- First gear of a toy robot's drive, on the motor shaft.
- Z = 0 is the motor's mounting face.
- Shaft: 1 mm steel, ending at Z 3.2, with a straight knurl 0.04 mm high near its end.
- Mates with a 40-tooth acetal gear, module 0.4, 20°, profile shift −0.3, lying from Z 1.9 to 3.5 at 10.4 mm centres.
- A fixed wall ends at Z 1.5, and another gear sweeps past at Z 4.3.
- 5,550 rpm in use; 0.64 mN m at most. Greased and enclosed.
- It is fitted by hand with a small press, 200,000 a year.

The centre distance and the mating gear call for 12 teeth with a shift of +0.3. The shift also thickens the roots of so small a gear. The load is slight: 0.64 mN m on a 2.4 mm pitch radius is 0.27 N. Wear and noise matter more, so I mould it in nylon to run against the acetal.

The bore is 0.985 mm, a light press on the shaft, and the knurl bites in to carry the torque. It is blind, with a 0.6 mm floor. The operator presses until the shaft's end meets that floor, and the gear is then at its right height without a gauge. It lies from Z 1.8 to 3.8, which covers the mating teeth fully and clears the wall by 0.3 mm and the passing gear by 0.5 mm. A small chamfer at the mouth starts the shaft straight.

The model, in CadQuery:

```python
"""Motor pinion. Here Z = 0 is its open end, 1.8 above the motor's mounting face; case_floor and motor_shaft_ends count from 10 below that face."""

import math
import cadquery as cq

module = 0.4
pinion_teeth = 12
tooth_shift = 0.3
backlash = 0.06
dedendum = 1.35  # in modules; the teeth run from 0.1 under to 0.2 over their centres
case_floor = 11.5
thrust_h = 0.3
pinion_cap = 0.6
motor_shaft_d = 1
motor_shaft_ends = (-8.4, 13.2)
light_press = 0.015
pinion_z = case_floor + thrust_h


def gear_outline(teeth, shift):
    """Involute teeth of 20 degrees with fully rounded roots, the first along +X."""
    angle, pitch_r = math.radians(20), module * teeth / 2
    base_r, root_r, tip_r = pitch_r * math.cos(angle), pitch_r + module * (shift - dedendum), pitch_r + module * (shift + 1)
    thickness = module * (math.pi / 2 + 2 * shift * math.tan(angle)) - backlash
    pitch_angle = 2 * math.pi / teeth

    def polar(r, a):
        return r * math.cos(a), r * math.sin(a)

    def flank(r, side, k):
        pressure = math.acos(min(base_r / r, 1))
        half = thickness / 2 / pitch_r + math.tan(angle) - angle - math.tan(pressure) + pressure
        return polar(r, k * pitch_angle + side * half)

    middle_r = (base_r + tip_r) / 2
    outline = cq.Workplane("XY").moveTo(*flank(base_r, -1, 0))
    for k in range(teeth):
        outline = (
            outline.threePointArc(flank(middle_r, -1, k), flank(tip_r, -1, k))
            .lineTo(*flank(tip_r, 1, k))
            .threePointArc(flank(middle_r, 1, k), flank(base_r, 1, k))
            .threePointArc(polar(root_r, (k + 0.5) * pitch_angle), flank(base_r, -1, k + 1))
        )
    return outline.close()


def shaft_bore(d, depth, size=0.2):
    """A blind bore up from Z = 0, with a chamfer at its mouth."""
    return (
        cq.Workplane("XZ")
        .polyline([(0, 0), (d / 2 + size, 0), (d / 2, size), (d / 2, depth), (0, depth)])
        .close()
        .revolve(360, (0, 0, 0), (0, 1, 0))
    )


def make_motor_pinion():
    length = motor_shaft_ends[1] - pinion_z
    pinion = gear_outline(pinion_teeth, tooth_shift).extrude(length + pinion_cap)
    return pinion.cut(shaft_bore(motor_shaft_d - light_press, length))


result = make_motor_pinion()
```
